A slanted mirror below a laser's exit window shows the ground to a camera and lets the laser pass. It needs a rigid seat.

- Datum: the exit's axis at the underside of an aluminium shelf, which has a 35 hole there.
- The mirror's frame is a 1 mm sheet. Its plane lies at 45° and crosses the axis 25 below the shelf, rising toward the camera at +y.
- The mirror is 70 across and 56 along the slope.
- The camera looks along -y, 25 below the shelf, and its view must stay open.
- The beam swings 18° each way across, from a point 35 above the shelf's underside, and 7° each way along y, from a mirror 30 further back on its path. It must touch nothing.
- The frame is held by its own screws; this part only backs it.
- Dusty, wiped often. 160 a year.

A 45° cut through a 40 mm deep tube is 40 × √2 = 56.6 long, which is the mirror's 56. So one mitred piece of stock tube, 70 × 40 with 2 mm walls, gives the whole seat, and the saw sets the angle. A folded bracket would need its angle set at every bend.

The wall is 45 long on the far side and 5 on the camera's side, so the view stays open. At the bottom of the long wall the beam has come 80 from its pivot and swung 80 × tan 18° = 26; the inside is 33 from the axis. Along y the gap is tighter: with both swings full the beam has come 30 + 80 / cos 18° = 114 and swung 114 × tan 7° = 14, and the inside is 18 from the axis, which leaves 4 for half the beam's width. The 36 of inside depth clears the shelf's 35 hole.

6063-T6 is the usual alloy for such tube, and it welds to the shelf. The walls behind the sheet frame keep it flat when the mirror is wiped.

The model, in CadQuery:

```python
"""Mirror snoot."""

import cadquery as cq

SNOOT = (70, 40)
WALL = 2
RADIUS = 2.5


def box_section(w, h, length, wall, radius):
    outer = cq.Workplane("XY").rect(w, h).extrude(-length).edges("|Z").fillet(radius)
    inner = (
        cq.Workplane("XY")
        .rect(w - 2 * wall, h - 2 * wall)
        .extrude(-length)
        .edges("|Z")
        .fillet(radius - wall)
    )
    return outer.cut(inner)


SNOOT_L = 25


def make_mirror_snoot():
    """Rectangular tube, mitred for the camera's mirror."""
    snoot = box_section(*SNOOT, SNOOT_L + SNOOT[1], WALL, RADIUS)
    reach = 2 * SNOOT[1]
    mitre = (
        cq.Workplane("YZ", origin=(0, 0, -SNOOT_L))
        .polyline([(-reach, -reach), (reach, -reach), (reach, reach)])
        .close()
        .extrude(SNOOT[0], both=True)
    )
    return snoot.cut(mitre)


result = make_mirror_snoot()
```
